One cabinet of the cart holds its control electronics. Design the plate that carries them, so that it can be wired on a bench and put in as one unit. 12 a year.

Datum is the centre of four bosses at x = ±450, y = ±150 mm, each 28 mm across with an M8 thread. Leads from the door and the corner sensors arrive at the +x end. Keep within x = ±500 and y = ±200.

Devices, by body size in mm, length first; each has feet 14 mm long at both ends of its length and two diagonal M6 screws, at its +x +y and −x −y corners when its length lies along x:
- safety input block 70 × 250, screws 84 × 226 apart
- motion controller 200 × 130, 214 × 106
- safety controller and safety relay 140 × 100, 154 × 76
- radio receiver 120 × 90, 134 × 66
- terminal strip 260 × 50, 274 × 26

A 160 × 100 circuit board stands on six M3 standoffs, 75 apart in x, 90 in y. Total about 5 kg, dry, with travel vibration.

Seven devices have to share one plate, with room for their plugs and leads.

The plate is 6 mm S235, 940 × 340 mm, laser cut. That thickness gives an M6 screw one diameter of thread, so every device is fixed from the front and no nuts are needed behind. The four 9 mm holes at the bosses lie 20 mm from the edges. Zinc plating gives bare metal for earthing and keeps off rust.

The safety input block stands upright at x = 385, next to the arriving leads. The motion and safety controllers, to which most of its signals go, come next at x = 190 and 210. The relay, the radio receiver, the board and the terminal strip fill the other half. At least 20 mm stays free between neighbours' feet.

The board's six M3 threads are in the plate too, centred on x = −130, y = 80. The outline has no folds. The plate weighs 15 kg itself, so the four bosses bear 20 kg with the devices. Each g of shock square to the plate bends it with only about 10 MPa over the 900 mm between bosses, which doesn't need them.

CAD program (build123d, mm):

```python
"""Control plate."""

from build123d import *

MOUNT_T = 6
FOOT = 14
DEVICES = {  # length, width, height, sockets in a row, rows
    "Safety IO block": (70, 250, 36, 2, 6), "Main fuse": (130, 50, 50, 2, 1), "Main contactor": (110, 80, 90, 4, 2), "Control fuse": (70, 50, 60, 2, 1),
    "Mains breaker": (72, 90, 70, 2, 1), "Precharge unit": (100, 60, 40, 2, 1), "Bus bar block": (200, 90, 50, 5, 2), "Pump inverter": (220, 150, 90, 4, 1),
    "DC converter": (200, 100, 50, 2, 1), "Motion controller": (200, 130, 70, 8, 3), "Safety controller": (140, 100, 90, 5, 2), "Safety relay": (140, 100, 90, 5, 2),
    "Radio receiver": (120, 90, 45, 4, 1), "Terminal strip": (260, 50, 45, 10, 1), "Charger": (480, 280, 140, 4, 1), "Servo drive": (200, 130, 62, 8, 1),
    "Brake relay": (120, 70, 50, 4, 1)}
CABINET_PLATE = (940, 340)
CABINET_BOSSES = (900, 300)
IO_AT = (385, 0)
CONTROL_LAYOUT = [("Safety IO block", IO_AT), ("Motion controller", (190, -70)), ("Safety controller", (210, 90)), ("Radio receiver", (-40, -95)),
                  ("Terminal strip", (-280, -100)), ("Safety relay", (-330, 70))]
BOARD_AT = (-130, 80)
BOARD_HOLES = [(x, y) for x in (-75, 0, 75) for y in (-45, 45)]
CLEAR = {3: 3.4, 4: 4.5, 5: 5.5, 6: 6.6, 8: 9, 10: 11, 12: 13.5, 16: 17.5, 20: 22}


def corners(size, at=(0, 0)):
    return [(at[0] + sx * size[0] / 2, at[1] + sy * size[1] / 2) for sx, sy in ((-1, -1), (1, -1), (1, 1), (-1, 1))]


def shifted(points, at):
    return [(x + at[0], y + at[1]) for x, y in points]


def top(points, z):
    """Places on a face that looks up."""
    return [Pos(x, y, z) for x, y in points]


def round_holes(points, d):
    with Locations(*points):
        Circle(d / 2, mode=Mode.SUBTRACT)


def revolved(points):
    """A solid of revolution about z from its half section (r, z)."""
    return Solid.revolve(Face(Wire.make_polygon([(r, 0, z) for r, z in points])), 360, Axis.Z)


def sink(places, section):
    cutter = revolved([(0, 0), *section, *([(0, section[-1][1])] if section[-1][0] else [])])
    with Locations(*places):
        add(cutter, mode=Mode.SUBTRACT)


def bore(places, d, depth):
    sink(places, [(d / 2, 0), (d / 2, -depth)])


def cover_sketch(size, screws, d, radius=4):
    with BuildSketch() as outline:
        RectangleRounded(*size[:2], radius)
        round_holes(screws, CLEAR[d])
    return outline.sketch


def device_screws(name, at=(0, 0)):
    long, wide = DEVICES[name][:2]
    return shifted([(s * (long + FOOT) / 2, s * (wide / 2 - 12)) for s in (1, -1)], at)


def mounting_sketch(size, bosses, layout):
    with BuildSketch() as outline:
        add(cover_sketch(size, corners(bosses), 8))
        for name, at in layout:
            round_holes(device_screws(name, at), 6)
    return outline.sketch


with BuildPart() as plate:
    extrude(mounting_sketch(CABINET_PLATE, CABINET_BOSSES, CONTROL_LAYOUT), MOUNT_T)
    bore(top(shifted(BOARD_HOLES, BOARD_AT), MOUNT_T), 3, MOUNT_T)

result = plate.part
```
